Between the motor stage and the middle stage of a small knee drive runs one shaft. It takes torque from a wheel and passes it to a larger gear. Heights are from the shaft's lower end.

1. Two ball bearings, 5×13×4, at 0 to 4 mm and 21.6 to 25.6 mm.
2. The driven wheel has an 8 mm bore and a hub from 4.3 to 10.3 mm, and uses a 2×2×5 parallel key.
3. The gear to be driven has 69 teeth, module 0.7, 20° pressure angle, and a face from 15.3 to 19.3 mm. Centres are 30.1 mm apart, and the ratio is 17:69.
4. Peak torque is 0.74 N m, reversing at each step. The tooth load is 124 N.
5. Make 400 a year.

The 17-tooth pinion decides the layout. Its root radius is 5.08 mm. Bored for an 8 mm shaft with a 2 mm key, its keyway would reach 5.0 mm and leave no wall, so I cut the teeth on the shaft itself.

The teeth run 4.6 mm, 0.3 past the mating face at each end. They bend at 124 / (4 × 0.7 × 0.30) = 148 MPa. The shaft is turned from 16MnCr5, hobbed, case-hardened and ground on its seats.

Diameters step up from the lower end: 5 mm for the bearing, a short 7 mm shoulder for its inner ring, 8.02 mm for the wheel, then 9.6 mm, against which the wheel's hub is pressed. The wheel therefore goes on from below, past the smaller steps. Above the pinion a 7 mm shoulder locates the upper bearing. The keyway is 1.2 mm deep, and short lead-ins at both ends start the bearings.

CAD program (CadQuery, mm):

```python
"""Fast shaft. Its lower end lies at z = 1.5, so every z here is 1.5 more than the brief's height."""

import math
import cadquery as cq

LEAD_IN = 0.3
SECOND = (0.7, 17, 69)
BACKLASH = 0.05
PRESS = 0.02
SMALL = (5, 13, 4)
LOW_SEAT = 1.5
HIGH_SEAT = 27.1
FAST_WHEEL_Z = 5.8
HUB_L = 6
WHEEL_BORE = 8
FAST_PINION = (16.5, 21.1)
WHEEL_KEY = (2, 5, 1.2)


def sin(degrees):
    return math.sin(math.radians(degrees))


def cos(degrees):
    return math.cos(math.radians(degrees))


def turned(profile):
    """A solid of revolution about Z from (radius, height) points."""
    return cq.Workplane("XZ").polyline(profile).close().revolve(360, (0, 0), (0, 1))


def stepped(steps, foot):
    """The profile of a shaft from (diameter, top) steps, with a lead-in at both ends."""
    points, z = [(0, foot), (steps[0][0] / 2 - LEAD_IN, foot)], foot + LEAD_IN
    for d, top in steps:
        points += [(d / 2, z), (d / 2, top)]
        z = top
    r = steps[-1][0] / 2
    return [*points[:-1], (r, z - LEAD_IN), (r - LEAD_IN, z), (0, z)]


def toothed(module, teeth, foot):
    """The outline of a 20 degree involute gear at height foot, with a tooth on +X."""
    pitch, base = module * teeth / 2, module * teeth / 2 * cos(20)
    root, tip = pitch - 1.25 * module, pitch + module
    involute = lambda r: math.sqrt((r / base) ** 2 - 1) - math.acos(base / r) if r > base else 0
    half = lambda r: math.degrees((math.pi * module / 2 - BACKLASH) / 2 / pitch + involute(pitch) - involute(r))
    start = max(root, base)
    middle = (start + tip) / 2

    def spot(r, side, n):
        angle = 360 * n / teeth + side * half(r)
        return r * cos(angle), r * sin(angle)

    outline = cq.Workplane("XY", origin=(0, 0, foot)).moveTo(*spot(root, -1, 0))
    for k in range(teeth):
        if start > root:
            outline = outline.lineTo(*spot(start, -1, k))
        outline = (
            outline.threePointArc(spot(middle, -1, k), spot(tip, -1, k))
            .threePointArc(spot(tip, 0, k), spot(tip, 1, k))
            .threePointArc(spot(middle, 1, k), spot(start, 1, k))
        )
        if start > root:
            outline = outline.lineTo(*spot(root, 1, k))
        outline = outline.threePointArc(spot(root, 0, k + 0.5), spot(root, -1, k + 1))
    return outline.close()


def tip_d(module, teeth):
    return module * (teeth + 2)


def keyway(key, shaft_d, middle):
    """The slot in a shaft for a parallel key, on +X."""
    return (
        cq.Workplane("YZ")
        .workplane(offset=shaft_d / 2 - key[2])
        .center(0, middle)
        .slot2D(key[1], key[0], 90)
        .extrude(key[0])
    )


LOW_TOP, HIGH_FOOT, ABUTMENT = LOW_SEAT + SMALL[2], HIGH_SEAT - SMALL[2], 7
SEAT_D = WHEEL_BORE + PRESS
FAST_STEPS = [
    (SMALL[0], LOW_TOP),
    (ABUTMENT, FAST_WHEEL_Z),
    (SEAT_D, FAST_WHEEL_Z + HUB_L),
    (9.6, FAST_PINION[0]),
    (tip_d(*SECOND[:2]), FAST_PINION[1]),
    (ABUTMENT, HIGH_FOOT),
    (SMALL[0], HIGH_SEAT),
]
FAST_KEY_Z = FAST_WHEEL_Z + HUB_L / 2
steps = FAST_STEPS
gear = SECOND
span = FAST_PINION
slot = keyway(WHEEL_KEY, WHEEL_BORE, FAST_KEY_Z)

shaft = (
    turned(stepped([(min(d, gear[0] * (gear[1] - 3)), top) for d, top in steps], LOW_SEAT))
    .union(toothed(*gear[:2], span[0]).extrude(span[1] - span[0]))
    .cut(slot)
)

result = shaft
```
